One side of a robot's wrist turns on this part, and a drive shaft passes through its middle. Distances are from the wrist's centre, outward along the bend axis.

- Wrist housing: a 38 bore, with its face at 33.5 and four M4 threads on a 48 circle. Its gear chamber is full of grease.
- Fork bearing: 60 × 78 × 10, at 36 to 46. Its inner ring turns with the wrist.
- Drive shaft: 8 mm, in two ball bearings 8 × 19 × 6, at 23 to 29 and 40 to 46, with a lip seal 8 × 16 × 7 between them.
- A bevel gear turns inward of 23 and a pulley outward of 46; nothing may reach either.
- Load: up to 1.4 kN across the axis, when the wrist's roll drive pulls at its peak.
- 1,500 a year.

Every seat lies on one axis, so this is a lathe part in C45, blackened.

Outside, a 37.96 spigot enters the housing and carries the cross load, with an O-ring groove from 26 to 29 to keep the grease in. A flange of 64 rests on the housing's face and forms the shoulder for the fork bearing, whose journal is 60.02 for a press fit.

Inside, both small bearings have 19.01 seats. Their outer rings slide in and are held with retaining compound, so the seats cannot squeeze them and take up the balls' clearance. The 16 bore between them holds the lip seal and leaves a shoulder for each bearing.

Four M4 screws go in from the outer end. Their seats are sunk to 41.5, so the heads finish at 45.5, clear of the pulley. On the 48 circle these 8 mm seats leave only 2 mm of wall under the fork bearing's ring, which is the tightest place on the part.

The part in CadQuery (millimetres):

```python
"""Trunnion."""

import cadquery as cq

LEAD_IN = 0.5
CLEARANCE = {3: 3.4, 4: 4.5, 5: 5.5, 6: 6.6, 8: 9, 10: 11, 12: 13.5, 16: 18}
PILOT_PLAY = 0.04
PIN_PLAY = 0.02
PRESS = 0.02
GLAND = 1.6
FOREARM_HALF = 46
WRIST_HALF = 33.5
WRIST_BORE = 38
TRUNNION = 60
TRUNNION_PCD = 48
TRUNNION_BEARING = (60, 78, 10)


def stepped(steps, way):
    """Corners (radius, height) of a run of diameters; way is 1 outside and -1 in a bore."""
    points = []
    for k, (d, start, end) in enumerate(steps):
        r, edge = d / 2, d / 2 - way * LEAD_IN
        proud = [not 0 <= j < len(steps) or way * (d - steps[j][0]) > 1.5 for j in (k - 1, k + 1)]
        points += [(edge, start), (r, start + LEAD_IN)] if proud[0] else [(r, start)]
        points += [(r, end - LEAD_IN), (edge, end)] if proud[1] else [(r, end)]
    return points


def shaft(d):
    return d - PILOT_PLAY


MITRE_BACK = 23
CROSS_BEARING = (8, 19, 6)
CROSS_SEAL = (8, 16, 7)
TRUNNION_STEP, TRUNNION_GROOVE = FOREARM_HALF - TRUNNION_BEARING[2], (26, 29)
CROSS_SEAT = CROSS_BEARING[1] + PIN_PLAY / 2  # H7 for a 698, of which only the inner ring is pressed

outside = stepped(
    [
        (shaft(WRIST_BORE), MITRE_BACK, TRUNNION_GROOVE[0]),
        (WRIST_BORE - 2 * GLAND, *TRUNNION_GROOVE),
        (shaft(WRIST_BORE), TRUNNION_GROOVE[1], WRIST_HALF),
        (TRUNNION + 4, WRIST_HALF, TRUNNION_STEP),
        (TRUNNION + PRESS, TRUNNION_STEP, FOREARM_HALF),
    ],
    1,
)
bore = stepped(
    [
        (CROSS_SEAT, MITRE_BACK, MITRE_BACK + 6),
        (CROSS_SEAL[1], MITRE_BACK + 6, FOREARM_HALF - 6.2),
        (CROSS_SEAT, FOREARM_HALF - 6.2, FOREARM_HALF),
    ],
    -1,
)

trunnion = (
    cq.Workplane("XZ")
    .polyline(outside + bore[::-1])
    .close()
    .revolve(360, (0, 0), (0, 1))
)

# screw holes and their seats
trunnion = (
    trunnion.faces(">Z")
    .workplane(origin=(0, 0, FOREARM_HALF))
    .polarArray(TRUNNION_PCD / 2, 45, 360, 4)
    .cboreHole(CLEARANCE[4], 8, FOREARM_HALF - (WRIST_HALF + 8))
)

result = trunnion
```
